At each corner of a coupling's leaf stack, this part locates the leaves and spreads a screw's clamping force on them. Datum: the top of the stack, z = 0, on the screw's axis.

- Below: leaves with 3.5 mm holes to z = -0.7; a spacer with a 3.465 mm bore, to be a light press, to z = -1.7; then a hub seat, 3.5 mm wide, with its floor at z = -2.4. M2.5 thread runs from there to z = -5.35.
- Above: the opposite hub's face at z = 1, with a 6.2 mm pocket round the axis.
- Screw: ISO 4762 M2.5 × 8, head 4.5 × 2.5 mm. Its underside may sit no higher than z = 2.3.

The screw pulls 2,200 N and loses some of that as the faces settle. The joint carries 160 N sideways by friction, while the leaves flex every turn. Dry, -30 to 100 °C; 40,000 a year.

The sleeve is 3.48 mm: 0.015 mm over the spacer's bore and 0.02 mm under the holes in leaves and hub. It is 2.2 mm long, so it enters the seat by 0.5 mm and stops 0.2 mm short of the floor. The preload then stays on the leaves.

A 5.2 × 1 mm collar spreads the force and clears the pocket by 0.5 mm all round. Its edges are R0.2, because the leaves bend over one of them. Turning leaves the tool's radius in the root under the collar, and the leaf's hole clears the sleeve by only 0.01 mm all round. On a plain underside even R0.05 would hold the leaf's edge 0.02 mm off the collar. A recess round the sleeve, 0.1 mm deep and 3.8 mm across, takes that radius, so the first leaf lies flat on the 0.5 mm land outside it.

Above it, a 4.5 mm neck lifts the screw's head to z = 2.2. The stretched length becomes 4.6 mm, against 3.4 mm with the head on the collar, so settling costs less preload. The 2.7 mm hole opens to 3.2 mm at the top for the fillet under the head. ISO 4762 lets that fillet reach 3.1 mm across; a 3 mm mouth would be 0.1 mm too narrow for it, and the head could ride on the rim.

I turn it from 303 bar in one chucking and part it off at the sleeve's tip, which bears on nothing. Before that, a tool with a small hooked tip cuts the recess from the sleeve's side.

CAD program (OpenSCAD, mm):

```openscad
// Bush. The collar bears on the leaves at z = 0; the sleeve hangs below it.

$fn = 96;

LEAVES = 7;
LEAF_T = 0.1;  // thin enough to bear full tilt and end float together
COLLAR_D = 5.2;  // of bush and spacer alike
COLLAR_T = 1;
COLLAR_EDGE_R = 0.2;  // the leaves bend over it
RECESS_D = 3.8;  // under the collar, round the sleeve
RECESS_T = 0.1;  // keeps the root's radius off the first leaf
SEAT_D = 3.5;  // takes the sleeve, in leaves and hub
SLEEVE_D = SEAT_D - 0.02;
SLEEVE_LEAD = 0.1;
SPIGOT_L = 0.5;  // of the sleeve, beyond the spacer
BOLT_HOLE_D = 2.7;  // ISO 273 fine for M2.5
BOLT_SINK_D = 3.2;  // clears the fillet under the screw's head, which may reach 3.1
NECK_L = 1.2;  // under the screw's head: a longer screw loses less preload by settling
PACK_T = LEAVES * LEAF_T;
SLEEVE_L = PACK_T + COLLAR_T + SPIGOT_L;
DISC_HEAD_D = 4.5;
eps = 0.01;

module collar() {
    rotate_extrude()
        hull() {
            square([COLLAR_D / 2 - COLLAR_EDGE_R, COLLAR_T]);
            for (y = [COLLAR_EDGE_R, COLLAR_T - COLLAR_EDGE_R])
                translate([COLLAR_D / 2 - COLLAR_EDGE_R, y])
                    circle(COLLAR_EDGE_R);
        }
}

module sleeve() {
    translate([0, 0, -SLEEVE_L]) {
        cylinder(h = SLEEVE_LEAD, r1 = SLEEVE_D / 2 - SLEEVE_LEAD, r2 = SLEEVE_D / 2);
        translate([0, 0, SLEEVE_LEAD])
            cylinder(h = SLEEVE_L - SLEEVE_LEAD + RECESS_T + eps, d = SLEEVE_D);  // up to the recess's floor
    }
}

module bolt_hole() {
    translate([0, 0, -SLEEVE_L - eps])
        cylinder(h = SLEEVE_L + COLLAR_T + NECK_L + 2 * eps, d = BOLT_HOLE_D);
    // 90 degree countersink
    translate([0, 0, COLLAR_T + NECK_L - BOLT_SINK_D / 2])
        cylinder(h = BOLT_SINK_D / 2 + eps, r1 = 0, r2 = BOLT_SINK_D / 2 + eps);
}

difference() {
    union() {
        difference() {
            union() {
                collar();
                cylinder(h = COLLAR_T + NECK_L, d = DISC_HEAD_D);
            }
            // recess round the sleeve
            translate([0, 0, -eps])
                cylinder(h = RECESS_T + eps, d = RECESS_D);
        }
        sleeve();
    }
    bolt_hole();
}
```
